Beside the load lock hangs a foreline trap, a steel canister in the roughing line. I'd like a bracket that takes its weight off the pipe joint above.

The trap's axis is vertical, 149 mm from the lock's side wall. Its flange is 142 mm across, and the underside of that flange is your height datum. In it are four M5 threads on a 129 mm circle, 12 mm deep, each 45° off the line that runs through the axis square to the wall. Below the flange the body is 114 mm across. The trap is already clamped to the pipe when the bracket goes on, and nothing hangs under it yet, so the bracket has to come up from below.

The wall is 15 mm steel with vacuum behind it: no thread deeper than 10 mm. The trap weighs 2.6 kg and a valve under it 1.8 kg, so 4.4 × 9.81 = 43 N hangs on the bracket. Indoor air, ten machines a year, one bracket in each.

One bent sheet joins a horizontal flange to a vertical wall. Laser cutting and a single bend need no tooling for ten a year, and stainless steel 304 needs no paint.

The shelf ends in a 142 mm round that matches the trap's flange. Its 115 mm hole slips up over the body with 0.5 mm to spare all round. Four 5.5 mm holes meet the trap's threads from below.

The other leg hangs 65 mm down the wall. Two M6 screws hold it, 100 mm apart and 45 mm below the seat. They go into short blind threads, so the wall stays tight.

The load's moment is 43 × 149 = 6.4 N·m. The weakest section is the leg across its two screw holes: (142 − 13.2) × 4² / 6 = 343 mm³, which gives 19 MPa. The 4 mm sheet is there for stiffness, since 3 mm would sag (4/3)³ = 2.4 times as far.

Even so, screwing the bracket on does not by itself unload the joint. With EI = 200 000 × 142 × 4³ / 12 = 1.5 × 10⁸ N·mm², the shelf bends 43 × 149³ / (3 × 1.5 × 10⁸) = 0.3 mm and the leg's tilt adds 6400 × 45 × 149 / (1.5 × 10⁸) = 0.3 mm. The pipe above gives far less than that 0.6 mm, so it would keep most of the weight. Tighten the four M5 screws first, then push the leg up with about 43 N, a firm push by hand, while the M6 screws are tightened. As drawn, the holes for these don't leave room for it: an M6 screw in the middle of a 6.6 mm hole lets the leg rise 0.3 mm, and it may need the full 0.6 mm. The two holes must become upright slots, 6.6 × 10 mm, with a washer under each screw head. That gives 2 mm each way, and the leg keeps its 343 mm³ across them.

The model, in FreeCAD:

```python
"""Trap bracket. Origin on the trap's axis, in its seat."""

import FreeCAD as App
import Part
from FreeCAD import Vector
from math import cos, pi, radians, sin

CLEAR = {3: 3.4, 4: 4.5, 5: 5.5, 6: 6.6, 8: 9, 10: 11, 12: 13.5}
LOCK_HALF = 205
STACK_X = 354
TRAP_D = 114
TRAP_FLANGE_D = 142
TRAP_CIRCLE = 129
TRAP_BRACKET_T, TRAP_BRACKET_LEG, TRAP_BRACKET_SCREWS = 4, 65, [(-50, -45), (50, -45)]
X, Y, Z = Vector(1, 0, 0), Vector(0, 1, 0), Vector(0, 0, 1)


def polar(r, angle):
    return r * cos(radians(angle)), r * sin(radians(angle))


def circle(d, count):
    """A bolt circle, straddling the axes."""
    return [polar(d / 2, 180 / count + 360 * k / count) for k in range(count)]


def bend_radius(t):
    return t if t < 3 else 1.5 * t


def fold(wall, leg, start, end, t):
    """Bent sheet: level from the origin to the wall, then down the leg."""
    inner, outer = bend_radius(t), bend_radius(t) + t
    cx, cz = wall + outer, -outer

    def point(x, z):
        return Vector(x, start, z)

    def bend(r):
        middle = point(cx - r * cos(pi / 4), cz + r * sin(pi / 4))
        return Part.Arc(point(cx, cz + r), middle, point(cx - r, cz)).toShape()

    profile = Part.Wire([
        Part.makeLine(point(0, 0), point(cx, 0)),
        bend(outer),
        Part.makeLine(point(wall, cz), point(wall, -leg)),
        Part.makeLine(point(wall, -leg), point(wall + t, -leg)),
        Part.makeLine(point(wall + t, -leg), point(wall + t, cz)),
        bend(inner),
        Part.makeLine(point(cx, -t), point(0, -t)),
        Part.makeLine(point(0, -t), point(0, 0)),
    ])
    return Part.Face(profile).extrude(Y * (end - start))


wall, half = LOCK_HALF - STACK_X, TRAP_FLANGE_D / 2
seat = Vector(0, 0, -TRAP_BRACKET_T)

sheet = fold(wall, TRAP_BRACKET_LEG, -half, half, TRAP_BRACKET_T)
# The sheet ends in a half round about the trap's axis
nose = Part.makeCylinder(half, TRAP_BRACKET_T, seat, Z, 180).rotated(Vector(0, 0, 0), Z, -90)
part = sheet.fuse(nose).removeSplitter()

bores = [Part.makeCylinder((TRAP_D + 1) / 2, TRAP_BRACKET_T, seat, Z)]
for x, y in circle(TRAP_CIRCLE, 4):
    bores.append(Part.makeCylinder(CLEAR[5] / 2, TRAP_BRACKET_T, Vector(x, y, -TRAP_BRACKET_T), Z))
for y, z in TRAP_BRACKET_SCREWS:
    bores.append(Part.makeCylinder(CLEAR[6] / 2, TRAP_BRACKET_T, Vector(wall, y, z), X))

result = part.cut(bores).removeSplitter()
Part.show(result)
```
